Behind a welding robot's elbow a servo and its leads stick out of the housing and need a removable cover against dust and knocks; it carries no load, and 100 are needed a year. The housing's rim is a flat face, symmetrical about x, that runs from x = -162 to 107 mm and is about 227 mm wide near x = -30, with M4 threads 8 mm deep at (100, 0), (59, ±73), (-30, ±106) and (-131, ±64). Above that face the servo's round end rises to 80 mm near (-80, 0) and its square body to 53 mm at (-105, ±33), with leads looped beside them, and the outside should carry on the housing's rounded shape. Liquid gasket seals the joint at the rim.

The cover is a domed shell about 100 mm high, which leaves room above the servo's end. It continues the rounded housing and narrows all the way up from the rim. A mould can therefore part at the rim and open straight, without slides.

ABS takes knocks and paint well. The wall is 3 mm, growing to about 3.7 mm on the dome's shoulder, and 2.4 mm round the screws' recesses; 3 mm stays under each screw head. The seven screws sit in recesses that open outward and widen away from the rim, so they release in the same direction and a driver reaches them from above. Holes of 4.5 mm give the M4 screws some play.

The gate meets a small flat at the rear of the rim, away from the visible dome. At 100 a year the tool must stay simple, and it will take several years to pay back.

The model, in CadQuery:

```python
"""Elbow cover."""

import math
import cadquery as cq

DRAFT = 1.5  # degrees, on the screws' recesses
LEAN = math.tan(math.radians(DRAFT))
CLEAR = 4.5
ELBOW_LEFT = [(0, -28, 121, 50, 104), (-50, -28, 118, 50, 101), (-95, -28, 112, 44, 93), (-130, -29, 99, 32, 80), (-153, -32, 78, 14, 62), (-165, -34, 50, -6, 42)]
COVER_SLANT, COVER_Z, COVER_WALL = 25, -96, 3
COVER_SCREWS = [(100, 0), (59, 73), (-30, 106), (-131, 64), (-131, -64), (-30, -106), (59, -73)]


def hull(a, b, z):
    """The outline round two circles (x, y, r)."""
    angle = math.atan2(b[1] - a[1], b[0] - a[0])
    spread = math.acos((a[2] - b[2]) / math.dist(a[:2], b[:2]))

    def on(c, t):
        return c[0] + c[2] * math.cos(t), c[1] + c[2] * math.sin(t)

    return (
        cq.Workplane("XY", origin=(0, 0, z))
        .moveTo(*on(a, angle + spread))
        .threePointArc(on(a, angle + math.pi), on(a, angle - spread))
        .lineTo(*on(b, angle - spread))
        .threePointArc(on(b, angle), on(b, angle + spread))
        .close()
        .val()
    )


def elbow_half(levels, inset=0.0):
    """The elbow beyond the seam, standing on the seam."""
    last = len(levels) - 1
    wires = [
        hull((x1, 0, r1 - inset), (x2, 0, r2 - inset), z + inset * k / last)
        for k, (z, x1, r1, x2, r2) in enumerate(levels)
    ]
    above = cq.Workplane("XY").box(1000, 1000, 1000, centered=(True, True, False))
    return (
        cq.Workplane(obj=cq.Solid.makeLoft(wires))
        .translate((0, 0, -COVER_Z))
        .rotate((0, 0, 0), (0, 1, 0), -COVER_SLANT)
        .rotate((0, 0, 0), (1, 0, 0), 180)
        .intersect(above)
    )


COVER_SEAT, SCALLOP = 3, 4.6  # under the screws' heads; radius of their recesses


def scallops(r, z0):
    """Each opens outward, and widens away from the seam."""
    recesses = []
    for x, y in COVER_SCREWS:
        outward = cq.Vector(x, y) + cq.Vector(x + 28, y).normalized() * 30
        wires = [
            hull((x, y, r + LEAN * z), (outward.x, outward.y, r + 6 + LEAN * z), z)
            for z in (z0, 3 / LEAN)
        ]
        recesses.append(cq.Solid.makeLoft(wires, True))
    return cq.Workplane("XY").newObject(recesses)


# The cover's outside, standing on its seam.
gate_land = cq.Workplane("XY").box(3, 8, 2.2, centered=(False, True, False)).translate((-163, 0, 0))
form = elbow_half(ELBOW_LEFT).cut(scallops(SCALLOP, COVER_SEAT)).union(gate_land)

room = elbow_half(ELBOW_LEFT, COVER_WALL).cut(scallops(SCALLOP + 2.4, -1))
screw_holes = cq.Workplane("XY").pushPoints(COVER_SCREWS).circle(CLEAR / 2).extrude(COVER_SEAT)

result = form.cut(room).cut(screw_holes)
```
